Rough corrugated board, sheet metal and mouldings curved to 40 mm radius have to be sealed by this ring, the lowest part of a robot's suction cup, at up to -90 kPa and with 10 N sideways at -60 kPa. It joins airtight to the foot of a 60 Shore A polyurethane bellows: with heights taken from the work surface, the joint face is a cone from 22.5 mm diameter at 4.1 mm to 29.6 mm diameter at 2.2 mm, with a 0.7 mm step at each end, and it passes a pull of up to 28 N. Above it, a bellows fold with a 32 mm rim closes down onto the ring in each lift and must come free again; neighbouring cups stand at 45 mm centres, the air is dusty at 10 to 40 °C, and the yearly need is 100,000.

To follow flutes and curves the ring has to be much softer than the bellows, so I take polyurethane of 30 Shore A, which fuses to the foot when injected onto it hot. The joint is about 327 mm², so 28 N loads it to only 0.09 MPa.

The skirt flares to 37 mm and spreads to about 39 mm when pressed flat, which clears the next cup. It thins from 1.4 mm at the end of the foot to a blunt 1 mm edge, so the outside bends first. The underside is smooth. Parting line and gate sit on the edge, where a witness mark cannot cause a leak.

Eight domed bumps, 0.3 mm high on a 28.5 mm circle, hold the closing fold off the soft upper face so that it does not stick.

The part in CadQuery (millimetres):

```python
"""Lip."""

import math
import cadquery as cq

LIP_D = 37
LIP_ANGLE = 28
LIP_EDGE_T = 1
LIP_EDGE_R = 0.3
LIP_UNDER_ANGLE = 25  # the underside is smooth, and the lip thickens toward the waist
LIP_LAND = 0.7  # from the edge to where the underside starts to rise
LAP_INNER_D = 23.2  # where the soft compound starts on the upper side
LAP_OUTER_D = 29  # where the foot ends on the underside, inside the sealing band
LAP_STEP = 0.7  # each compound ends in a square step
LAP_R = 0.3
BUMPS = 8
BUMP_CIRCLE_D = 28.5
BUMP_ANGLE = 28
BUMP_D = 2.2
BUMP_H = 0.3


class Slope:
    """A conical face in section: the line through (r, z) that rises outward at this angle."""

    def __init__(self, r, z, angle):
        self.angle = math.radians(angle)
        self.rise = math.tan(self.angle)
        self.apex = z - r * self.rise

    def at_r(self, r):
        return r, self.apex + r * self.rise

    def beside(self, r, above):
        """The point that stands square above the face at radius r."""
        r, z = self.at_r(r)
        return r - above * math.sin(self.angle), z + above * math.cos(self.angle)


LIP_TOP = Slope(LIP_D / 2, LIP_EDGE_T, -LIP_ANGLE)
LIP_UNDER = Slope(LIP_D / 2 - LIP_LAND, 0, -LIP_UNDER_ANGLE)


def lip_section():
    """Half section of the lip: x is the radius, y the height."""
    lip_edge = [(LIP_D / 2, LIP_EDGE_T), (LIP_D / 2, 0)]
    lap = [LIP_TOP.beside(LAP_INNER_D / 2, -LAP_STEP), LIP_UNDER.beside(LAP_OUTER_D / 2, LAP_STEP)]
    start = LIP_TOP.at_r(LAP_INNER_D / 2)
    under = [LIP_UNDER.at_r(LAP_OUTER_D / 2), (LIP_D / 2 - LIP_LAND, 0)]

    return (
        cq.Sketch()
        .polygon([start, *lap, *under, *reversed(lip_edge), start])
        .vertices(">X")
        .fillet(LIP_EDGE_R)
        .reset()
        .vertices(cq.NearestToPointSelector((*lap[0], 0)) + cq.NearestToPointSelector((*lap[1], 0)))
        .fillet(LAP_R)
        .reset()
    )


# Flared skirt, which laps over the bellows' foot
lip = cq.Workplane("XZ").placeSketch(lip_section()).revolve(360, (0, 0, 0), (0, 1, 0))

# Ring of bumps, square to the upper side
ball_r = (BUMP_D**2 / 4 + BUMP_H**2) / (2 * BUMP_H)
seat_r, seat_z = LIP_TOP.at_r(BUMP_CIRCLE_D / 2)
bump = (
    cq.Workplane("XY", origin=(0, 0, BUMP_H - ball_r))
    .sphere(ball_r)
    .intersect(
        cq.Workplane("XY", origin=(0, 0, -BUMP_H)).box(2 * BUMP_D, 2 * BUMP_D, 4 * BUMP_H, centered=(True, True, False))
    )
    .rotate((0, 0, 0), (0, 1, 0), LIP_ANGLE)
    .translate((seat_r, 0, seat_z))
)
for i in range(BUMPS):
    lip = lip.union(bump.rotate((0, 0, 0), (0, 0, 1), BUMP_ANGLE + i * 360 / BUMPS))

result = lip
```
